The camera head of our gimbal pitches between a motor on one side and a free bearing on the other. Design the pin that joins the head to the free bearing. The camera's cable, in a soft sleeve 5.2 mm across, must pass through it.

Count from the bearing's inner face, positive away from the head. The head's plastic ear lies from -3 to 0 mm and has a 10.02 mm hole; its last millimetre, against the bearing, is a boss 12.8 mm across. The bearing's inner ring, 10 mm bore, lies from 0 to 5 mm. A bought slotted nut, M10 × 0.75, follows to 8.5 mm and must clamp ring and ear together.

The pin goes in from inside the head, where rubber plugs stand 12 mm from the axis. Once it is in, only its outer end can be reached. The load is small, about 10 N in a hard landing, but any looseness shows in the picture. 200 a year.

The pin is a hollow bolt. Its head is a flange 16 mm across and 1.5 mm thick inside the ear. That spreads the clamping force over 120 mm² of plastic under the flange and stays 4 mm clear of the plugs. At the ring the ear's boss has only 50 mm², so the plastic is pressed 2.4 times as hard there, and that face limits how far the nut may be tightened.

One journal of 10.006 mm runs through ear and bearing, so both share an axis: free in the ear, a light press in the ring. It stops at 4.1 mm, where a groove of 8.8 mm gives the threading tool its run-out. The nut can then press on the ring before it runs out of thread. The M10 × 0.75 thread ends flush with the nut.

Nobody can hold the flange while the nut is tightened, so the cable's hole does that too. It is a hexagon of 5 mm across flats, held with a key from outside, and it grips the soft sleeve afterwards. At the groove 1.5 mm of wall is left over the hexagon's corners.

I turn it from 7075-T6, which gives a fine thread enough strength at little weight, and broach the hexagon.

The model, in build123d:

```python
"""Pitch pin. A key in its hexagon holds it while the nut clamps ear and bearing."""

from build123d import *

HEAD_WALL = 1.6
CUT = Mode.SUBTRACT


def figure(plane, *points):
    """A sketch through corners (x, y) or (x, y, radius)."""
    with BuildSketch(plane) as sketch:
        Polygon(*[p[:2] for p in points], align=None)
        for x, y, radius in (p for p in points if len(p) == 3):
            fillet(sketch.vertices().sort_by_distance((x, y, 0))[0], radius)
    return sketch.sketch


def turned(profile, plane=Plane.XY, mode=Mode.ADD):
    """Revolves corners (r, z) about the plane's normal."""
    side = Plane(plane.origin, x_dir=plane.x_dir, z_dir=-plane.y_dir)
    revolve(figure(side, *profile), Axis(plane.origin, plane.z_dir), mode=mode)


EAR_IN, PIN_HEX = -1 - 1.25 * HEAD_WALL, 5  # the inside of the head's right ear, from the idler bearing
PITCH_PIN = [(PIN_HEX / 2, EAR_IN - 1.5), (8, EAR_IN - 1.5), (8, EAR_IN), (5.003, EAR_IN), (5.003, 4.1), (4.4, 4.1), (4.4, 5.4), (5, 5.4), (5, 8), (4.5, 8.5), (PIN_HEX / 2, 8.5)]

with BuildPart() as pin:
    turned(PITCH_PIN)
    with BuildSketch():
        RegularPolygon(PIN_HEX / 2, 6, major_radius=False)
    extrude(amount=10, both=True, mode=CUT)

result = pin.part
```
